A speed controller hangs in an opening in a drone's curved belly, on a metal plate that lies in the airstream. Design the piece that frames this opening from inside and carries the plate.

Datum: centre of the plate's inner face, which slopes 14° to the fuselage axis; z points inward.
- Plate: 44 × 84 × 2 mm, with two 3.4 mm holes on its long centreline, 76 apart. It must come off from below many times.
- Controller: 32 × 62 × 16 mm on the plate, passing through your piece.
- Belly shell: 1.2 mm thick, cut away below z = 0 over a length of 96 mm. At mid-length its inner face is about 52 mm wide at z = 0 and 80 mm at z = 7.5. The full surface is supplied as data.

Plate and controller weigh 0.11 kg and see 3 g. Expect drizzle and dust. We build 120 a year.

The outside has to follow a doubly curved shell while the inside offers a flat, sloping seat. At 120 a year that suits printing in nylon, with no mould to pay for.

A 2.5 mm flange forms the seat. A 1.6 mm wall rises from it along the shell to 7.5 mm and gives the adhesive its area. At both ends the piece laps 5 mm past the opening onto the uncut belly.

The way through is 36 × 66 mm, which leaves the controller 2 mm all round. The plate then bears on 4 mm at each side and 9 mm at each end.

Threads cut in nylon would wear with repeated service, so two 8 mm bosses, 7.5 mm high, have 4 mm bores for M3 metal inserts. That leaves 2 mm of nylon round each insert. The load is only about 3 N, so printing and bonding set these thicknesses, not strength.

The model, in FreeCAD:

```python
"""Cooler bezel, in the fuselage's frame: x to the right, y to the nose, z up.
The centre of the plate's inner face lies at (0, -190, 121); its inward normal leans 14 degrees from z toward the nose."""

import math
import FreeCAD as App
import Part
from FreeCAD import Vector

BOND = 0.15
SKIRT = 3  # a formed shell's tool reaches this far past the parting
DRAFT = 3
HULL_WALL = 1.2
NOSE_Y, TAIL_Y = 446, -720
HULL_ROWS = ((400, 135, 233, 48, 2.2), (330, 111, 256, 68, 2.4), (220, 97, 271, 78, 2.4), (100, 91, 277, 80, 2.4), (-20, 89, 276, 79, 2.4), (-130, 101, 269, 72, 2.4),
             (-240, 128, 260, 59, 2.4), (-350, 153, 251, 46, 2.4), (-470, 170, 245, 36, 2.6), (-600, 184, 244, 29, 3.3), (TAIL_Y, 192, 246, 27, 4.5), (-740, 193, 246, 27, 4.5))
PRINT_WALL = 1.6
NOTCH_R = 5.5
CRUISE_BAY_Y, CRUISE_BAY_Z, CRUISE_BAY_TILT, CRUISE_BAY_L, CRUISE_WAY = -190, 121, 14, 96, (36, 66)  # the cruise controller's plate lies in the belly's airstream
CRUISE_COOLER_PITCH = 76
BEZEL_LAP = 5
BEZEL_T = 2.5
BEZEL_H = 7.5


def tan(degrees):
    return math.tan(math.radians(degrees))


def solve(f, a, b):
    """Where f changes its sign between a and b."""
    rising = f(a) < 0
    for _ in range(32):
        mid = (a + b) / 2
        a, b = (mid, b) if (f(mid) < 0) == rising else (a, mid)
    return mid


def smooth(xs, vs, x):
    """The value at x of a fair curve through the points, which never overshoots them."""
    hs = [b - a for a, b in zip(xs, xs[1:])]
    rates = [(b - a) / h for a, b, h in zip(vs, vs[1:], hs)]
    slopes = [rates[0], *(3 * (g + h) / ((2 * h + g) / p + (h + 2 * g) / q) if p * q > 0 else 0 for p, q, g, h in zip(rates, rates[1:], hs, hs[1:])), rates[-1]]
    k = min(max(sum(v <= x for v in xs) - 1, 0), len(hs) - 1)
    t, h = (x - xs[k]) / hs[k], hs[k]
    return (1 + 2 * t) * (1 - t) ** 2 * vs[k] + t * (1 - t) ** 2 * h * slopes[k] + t * t * (3 - 2 * t) * vs[k + 1] + t * t * (t - 1) * h * slopes[k + 1]


def spline(points, first, last):
    """The cubic spline through the points, one unit of parameter apart, with these derivatives at its ends."""
    n = len(points) - 1
    gains, values = [0], [first]
    for k in range(1, n):
        gains.append(1 / (4 - gains[-1]))
        values.append(((points[k + 1] - points[k - 1]) * 3 - values[-1]) * gains[-1])
    slopes = [last]
    for gain, value in zip(gains[:0:-1], values[:0:-1]):
        slopes.append(value - slopes[-1] * gain)
    slopes = [first, *slopes[::-1]]
    poles = [points[0], points[0] + first * (1 / 3)]
    poles += [points[k] * 2 - points[k + 1] + (slopes[k] * 2 + slopes[k + 1]) * (1 / 3) for k in range(1, n)]
    poles += [points[n] - last * (1 / 3), points[n]]
    curve = Part.BSplineCurve()
    curve.buildFromPolesMultsKnots(poles, [4] + [1] * (n - 1) + [4], [float(k) for k in range(n + 1)], False, 3)
    return curve


def station(y, depth):
    """Both edges along the parting, height over the parting, fullness."""
    front = NOSE_Y - depth
    rows = [(v, lo + depth, hi - depth, high - depth, n) for v, lo, hi, high, n in HULL_ROWS]
    middle = (rows[0][1] + rows[0][2]) / 2
    rows = [(front, middle, middle, 0, 2), *rows]
    along = lambda v: math.sqrt(max(front - v, 0))
    return [smooth([along(r[0]) for r in rows], [r[k] for r in rows], along(y)) for k in range(1, 5)]


def point(y, turn, depth=0):
    """The point at y, depth under the paint; turn runs from 0 at one edge to 180 at the other."""
    lo, hi, high, n = station(y, depth)
    c, s = math.cos(math.radians(turn)), abs(math.sin(math.radians(turn)))
    r = (abs(c) ** n + s ** n) ** (-1 / n)
    rise = (high + SKIRT) * r * s
    return Vector(rise - SKIRT, y, (lo + hi) / 2 + ((hi - lo) / 2 - rise * tan(DRAFT / 2)) * r * c)


def section(y, depth):
    """The curve of half a cross-section, from the parting."""
    start = solve(lambda t: point(y, t, depth).x, 0, 90)
    step = (180 - 2 * start) / 20
    points = [point(y, start + step * k, depth) for k in range(21)]
    ways = [(point(y, t + step / 100, depth) - point(y, t, depth)) * 100 for t in (start, 180 - start - step / 100)]
    return spline(points, *ways).toShape()


INSIDE = HULL_WALL + BOND


def hull_section(y, depth):
    """The fuselage's whole cross-section."""
    half = section(y, depth)
    return Part.Wire([half, half.mirror(Vector(0, 0, 0), Vector(1, 0, 0))])


def hull_core(y0, y1, depth):
    return Part.makeLoft([hull_section(y0 + (y1 - y0) * k / 5, depth) for k in range(6)], True, False, False, 8)


# The bay's seat, with z inward
SEAT = App.Placement(Vector(0, CRUISE_BAY_Y, CRUISE_BAY_Z), App.Rotation(Vector(1, 0, 0), -CRUISE_BAY_TILT))
SCREWS = (-CRUISE_COOLER_PITCH / 2, CRUISE_COOLER_PITCH / 2)


def seated(shape):
    return shape.transformed(SEAT.toMatrix())


def slab(z0, z1):
    """A wide block between two heights over the seat."""
    return seated(Part.makeBox(200, 200, z1 - z0, Vector(-100, -100, z0)))


def rounded(box, radius, axis):
    """The box with its edges along the axis rounded."""
    edges = [e for e in box.Edges if abs((e.Vertexes[1].Point - e.Vertexes[0].Point).normalize().dot(axis)) > 0.99]
    return box.makeFillet(radius, edges)


front, back = [SEAT.multVec(Vector(0, end * (CRUISE_BAY_L / 2 + BEZEL_LAP), 0)).y for end in (1, -1)]

hollow = hull_core(front + 1, back - 1, INSIDE + PRINT_WALL).common(slab(BEZEL_T, 50))
for y in SCREWS:
    hollow = hollow.cut(seated(Part.makeCylinder(4, 2 * BEZEL_H, Vector(0, y, 0))))

p = hull_core(front, back, INSIDE).common(slab(-50, BEZEL_H))
p = p.cut(hollow)

notch = Part.makeBox(200, CRUISE_BAY_L, 40, Vector(-100, -CRUISE_BAY_L / 2, -40))
p = p.cut(seated(rounded(notch, NOTCH_R, Vector(1, 0, 0))))

width, length = CRUISE_WAY
way = Part.makeBox(width, length, BEZEL_H + 2, Vector(-width / 2, -length / 2, -1))
p = p.cut(seated(rounded(way, 4, Vector(0, 0, 1))))
for y in SCREWS:
    p = p.cut(seated(Part.makeCylinder(2, BEZEL_H + 2, Vector(0, y, -1))))

result = p
Part.show(result)
```
